A small brass needle valve needs a stop so that its needle can't be unscrewed and blown out. The stop goes into a 4.5 mm bore, from above, against a shoulder that is the datum; this bore is held to H7, is 1.2 mm deep in a body 6.2 mm across at its thinnest, widens to 4.8 mm above and narrows to 3.9 mm below. The needle's 2.9 mm stem passes through and turns, and its 3.35 mm collar arrives from below exactly at the datum when the valve is fully open, where a hard turn of the knob jacks it upward with about 95 N. The yearly number is 40,000.

The load pushes the ring out the way it came in, so its grip is all that counts. A thread or a circlip doesn't fit in 1.2 mm of depth; a press fit does. The ring is 4.54 mm outside in the 4.5 mm bore, a heavy fit because it is so short. Turned to h7, it keeps between 0.016 and 0.04 mm of interference. The least of these presses with 59 MPa on 14.8 mm² of grip. At a friction of 0.15 I estimate that it then holds 130 N against the 95; at 0.1 it would hold only 88 N and slip. This is to be proved by pushing some out, the smallest rings from the widest bores. If any slips below 95 N, the ring must also be bonded, with a thin film of anaerobic retaining compound on its outside only, kept off the needle; at 10 MPa the film alone holds about 150 N. The bore's edge can't be staked over the ring instead, because the knob's driver comes down to 0.1 mm above it.

It is turned from brass, like its seat, so both grow alike with heat. The hole is 3 mm: it clears the 2.9 mm stem and leaves the collar a landing 0.17 mm wide all round. That is 1.7 mm², which bears 95 N at 55 MPa. The ring fills the seat's 1.2 mm, and the wider bore above lets it drop freely to the start of the fit. A 0.15 mm chamfer leads it in.

The model, in OpenSCAD:

```openscad
// Stop ring.

$fn = 96;

BREAK = 0.15;  // lead-in chamfer
STOP_PRESS = 0.04;
STOP_D = 4.5;
STOP_ID = 3;
STOP_L = 1.2;

// The section of a round piece, from its corners as [diameter, z].
module half_section(corners) {
    polygon([for (c = corners) [c[0] / 2, c[1]]]);
}

STOP_OUTSIDE = [
    [STOP_D + STOP_PRESS - 2 * BREAK, 0],
    [STOP_D + STOP_PRESS, BREAK],
    [STOP_D + STOP_PRESS, STOP_L]
];

rotate_extrude()
    half_section(concat([[STOP_ID, 0]], STOP_OUTSIDE, [[STOP_ID, STOP_L]]));
```
